An 8 mm bundle of motor cables runs through the hollow shaft of a robot's forearm gear. That shaft spins at up to 3,200 rpm, and the cables must never touch it. Design the liner that keeps them apart.

Measure from the mouth of the bore in the forearm's rear end. This bore is Ø32 and 12.5 mm deep, with a 0.5 mm lead-in, and the liner is held there. Behind the mouth, the spinning shaft and its pulley have a Ø21 bore from 1.5 to 56 mm. The cables are clipped 166 mm behind the mouth, on the part that stands still, and twist by ±185 degrees as the forearm rolls.

The liner carries no load. The space is closed and dry, with some grease. We need 1,000 a year, and the cables' jackets must last.

The cables twist and rub inside this part all their life, so I want a slippery, insulating material: acetal, turned from bar.

The tube is Ø19 outside, which leaves 1 mm all round to the spinning bore. Its bore is 16 mm, so the wall is 1.5 mm and an 8 mm bundle has room to twist. It reaches about 80 mm back from the mouth, some 23 mm past the end of the pulley, so that the cables are still guided where they leave the moving parts.

At the front a collar, 12 mm long and Ø32.1, presses into the 32 mm bore. The 0.1 mm of interference holds a part that carries no load, and no screws are needed beside the cables. The edges are chamfered, including those of the bore, where the jackets bend over them.

The part in build123d (millimetres):

```python
"""Forearm cable tube.

z = 0 is the rear face of the collar, 0.5 mm inside the mouth of the forearm's bore; +z points forward into the forearm.
"""

from collections import namedtuple
from build123d import *

SPIGOT_BORE = 32
Turned = namedtuple("Turned", "outside inside edge tip", defaults=[(), 0.3, 0])
CABLE_TUBE4 = Turned([(19, -80, 0), (SPIGOT_BORE + 0.1, 0, 12)], [(16, -80, 12)], 0.5)


def outline(points, radius=0):
    with BuildSketch() as sketch:
        turning = sum(a[0] * b[1] - a[1] * b[0] for a, b in zip(points, [*points[1:], points[0]]))
        Polygon(*(points if turning > 0 else points[::-1]), align=None)
        if radius:
            fillet(sketch.vertices(), radius)
    return sketch.sketch


def revolved(profile, plane=Plane.XY):
    """A solid of revolution about the plane's normal, from (radius, height) points."""
    with BuildPart() as part:
        revolve(Plane.XZ * outline(profile), Axis.Z)
    return plane * part.part


def contour(steps, edge, side, tip=0):
    """(radius, height) along the outside (side 1) or the bore (side -1) of a turned piece, its outer corners chamfered."""
    points = []
    for k, (d, low, high) in enumerate(steps):
        for z, inward, other in ((low, 1, k - 1), (high, -1, k + 1)):
            rise = side * (d - steps[other][0]) / 2 if 0 <= other < len(steps) else 4 * edge
            c = min(edge, rise / 2) if d and rise > 0.1 else 0
            c = tip if tip and other < 0 else c
            points += [(d / 2 - side * c, z), (d / 2, z + inward * c)][::inward] if c else [(d / 2, z)]
    return points


shape = CABLE_TUBE4

inside = shape.inside or [(0, shape.outside[0][1], shape.outside[-1][2])]

result = revolved(contour(shape.outside, shape.edge, 1, shape.tip) + contour(inside, shape.edge, -1)[::-1])
```
